- Removable hood over the power distribution at the rear of a spraying drone: 76 V busbars, fuses and a circuit board.
- Datum: top of the tail deck, on the centreline, in line with the battery plug's rear face.
- Deck: 372 mm wide, ending 251 mm behind, covered with 2 mm closed-cell foam that seals when pressed to 1.4 mm. The foam starts 2 mm behind the datum; both rear corners are cut off, about 28 mm each way.
- Four pillars with M4 threads, tops 100 mm above the deck, at x ±128, 90 and 195 mm behind.
- The battery socket's hood crosses the front edge: 84 mm wide at the deck, 74 mm at the top, 22 mm high, with a 3 mm foam strip round it.
- Satellite antenna: 48 mm across, at x −95, 120 mm behind, top 117 mm up. It needs sky view.
- Leads arch to 80 mm above the deck.
- Rain, chemicals, daily hosing, sun.
- 1,000 a year.

Water must stay off live busbars, yet the cover has to come off with four screws. So its rim seals by pressing into the deck's foam, and the rim's height sets the squeeze: it is cut 1.4 mm above the deck.

ASA stands the sun, insulates, and lets the antenna see through. It is moulded with 2 mm walls, parting on the flat rim.

- At 370 mm wide it stays just inside the deck's edge, so foam lies under the whole rim.
- The front wall stands 4 mm behind the battery's plug, which can slide past.
- The roof falls toward the tail and sheds water. It still clears the antenna by several millimetres.
- A notch at the front is 89 mm wide at its foot and 77 mm at its top. Its sloping sides wedge onto the socket's foam strip as the cover comes down.
- Four wells carry the screw heads down to the pillars, so the load goes straight into them.
- The wells hold water: the front pair can fill about 30 mm deep, and under a bare screw head it would seep through the 4.5 mm hole in the floor and in to the live busbars. So each M4 head presses down a stainless washer faced with EPDM rubber, which seals the hole and the screw. The washer is at most 9.5 mm across, as the well's floor is 10 mm wide.

CAD program (FreeCAD, mm):

```python
"""Tail cover, in the aircraft's coordinates: x to its left, y toward the tail, z up.

The brief's datum lies at x = 0, y = 350, z = 479.06.
"""

import FreeCAD as App
import Part
from FreeCAD import Vector
from math import cos, radians, sin, tan

SIDES = (1, -1)
arm_sweep = 36  # from the x axis
hinge_x, hinge_y, hinge_z = 258, (-388, 228), (598, 489)  # middle of the hinge's mating face
hinge_lean = (10, 7)  # the pins lean forward: front arms fold up, rear arms fold down
rail_in = 185
rail_w = 25
rail_out = rail_in + rail_w
member_h = 50
member_y = (-235, 147, 333)
deck_t = 2.5
base_height = hinge_x - rail_out
base_bolt_mid = 40
cover_wall = 2
cover_r = 6
tail_front = 354
tail_ridge = 623
tail_cover = [((0, 354, 480), (100, 354, 480), (0, 358, 600)), ((185, 354, 480), (185, 590, 480), (182, 354, 560)),
              ((181, 360, 600), (182, 585, 556), (160, 375, 622)), ((0, 375, 626), (100, 375, 626), (0, 580, 586)),
              ((0, 358, 600), (100, 358, 600), (0, 376, 626)), ((0, 600, 480), (100, 600, 480), (0, 595, 560)),
              ((0, 595, 562), (100, 595, 562), (0, 572, 588)), ((185, 572, 480), (158, 600, 480), (182, 570, 560)),
              ((0, 0, tail_ridge), (9, 0, tail_ridge), (0, 9, tail_ridge))]
tail_posts, tail_post_h = [(s * 128, y) for y in (440, 545) for s in SIDES], 100
foam_fitted = 1.4

X_AXIS, Z_AXIS = Vector(1, 0, 0), Vector(0, 0, 1)


def faceted(facets, radius, inset=0):
    """A convex body under mirrored facets of three points each, its edges rounded, moved in by inset."""
    facets = [[Vector(x * side, y, z) for x, y, z in facet] for facet in facets for side in SIDES]
    corners = [p for facet in facets if max(q.z for q in facet) - min(q.z for q in facet) > 1e-6 for p in facet]
    middle = sum(corners, Vector()) / len(corners)
    low = Vector(*[min(p[k] for p in corners) - 25 for k in range(3)])
    high = Vector(*[max(p[k] for p in corners) + 25 for k in range(3)])
    size = high - low
    core, done = Part.makeBox(size.x, size.y, size.z, low), []
    for a, b, c in facets:
        normal = (b - a).cross(c - a)
        normal.normalize()
        if normal.dot(a - middle) < 0:
            normal = normal * -1
        if all((normal - other).Length > 1e-6 for other in done):
            outside = Part.makeBox(2000, 2000, 1000, Vector(-1000, -1000, 0))
            outside.Placement = App.Placement(a - normal * radius, App.Rotation(Z_AXIS, normal))
            core = core.cut(outside)
            done.append(normal)
    rounded = core.makeOffsetShape(radius - inset, 1e-4, inter=True, join=0)
    return Part.makeSolid(rounded.Shells[0])


def arm_frame(rear):
    """The mating face of a left hinge: x along the locked arm, z up the pin."""
    heading = arm_sweep if rear else -arm_sweep
    return App.Placement(Vector(hinge_x, hinge_y[rear], hinge_z[rear]),
                         App.Rotation(X_AXIS, hinge_lean[rear]) * App.Rotation(Z_AXIS, heading))


def hinge_frame(rear):
    """The arm's frame, turned over at the rear, where the left arm folds clockwise from above."""
    return arm_frame(rear) * App.Placement(Vector(), App.Rotation(X_AXIS, 180 if rear else 0))


sweep = radians(arm_sweep)
base_to_hinge = App.Placement(Vector(0, 0, base_height),
                              App.Rotation(Vector(-sin(sweep), 0, cos(sweep)), Vector(cos(sweep), 0, sin(sweep)),
                                           Vector(0, 1, 0), "ZXY"))
bases = [hinge_frame(rear) * base_to_hinge.inverse() for rear in (0, 1)]
rail_start, rail_end = [base.multVec(Vector(base_bolt_mid, 0, 0)) for base in bases]
rail_slope = (rail_start.z - rail_end.z) / (rail_end.y - rail_start.y)


def rail_z(y):
    return rail_start.z - (y - rail_start.y) * rail_slope


tail_deck = rail_z(member_y[2]) + member_h / 2  # its underside
tail_cover_seats = (tail_posts, tail_deck + deck_t + tail_post_h)


def drafted_disc(d, x, y, start, end, draft):
    """A round prism from start down to end; it leans in by the draft toward end."""
    height = start - end
    return Part.makeCone(d / 2 - height * tan(radians(draft)), d / 2, height, Vector(x, y, end))


def screw_wells(body, posts, seat):
    """Sunk seats for a cover's screws and their sealing washers, at most 9.5 across; the cover's post ends at seat."""
    limit = body(cover_wall / 2)
    cups = [drafted_disc(18, x, y, seat + 60, seat, 1.5).common(limit) for x, y in posts]
    holes = [drafted_disc(13, x, y, seat + 60, seat + cover_wall, 1.5) for x, y in posts]
    return cups, holes + [Part.makeCylinder(4.5 / 2, 5, Vector(x, y, seat - 1)) for x, y in posts]


def tail_cover_body(inset):
    return faceted(tail_cover, cover_r + 2, inset)


def socket_hood(front, rear, grow=0):
    """The battery socket's insulating hood, on the tail deck; it wedges into the cover's notch."""
    deck = tail_deck + deck_t
    low, high = deck + foam_fitted, deck + 22 + grow
    foot, top = 42 + 1.25 * grow, 37 + 0.8 * grow
    section = Part.makePolygon([Vector(foot, front, low), Vector(top, front, high), Vector(-top, front, high),
                                Vector(-foot, front, low), Vector(foot, front, low)])
    hood = Part.Face(section).extrude(Vector(0, rear - front, 0))
    shoulders = [e for e in hood.Edges
                 if abs(e.CenterOfMass.y - (front + rear) / 2) < 1e-3 and abs(e.CenterOfMass.z - high) < 1e-3]
    return hood.makeFillet(3 + grow, shoulders)


def tail_notch():
    return socket_hood(tail_front - 70, tail_front + 12, 2)


cups, wells = screw_wells(tail_cover_body, *tail_cover_seats)
cover_bottom = tail_deck + deck_t + foam_fitted
cover = tail_cover_body(0).cut(Part.makeBox(1000, 1000, 100, Vector(-500, 0, cover_bottom - 100)))
cover = cover.cut(tail_cover_body(cover_wall))
cover = cover.fuse(cups).removeSplitter()
cover = cover.cut(wells + [tail_notch()])

result = cover
Part.show(result)
```
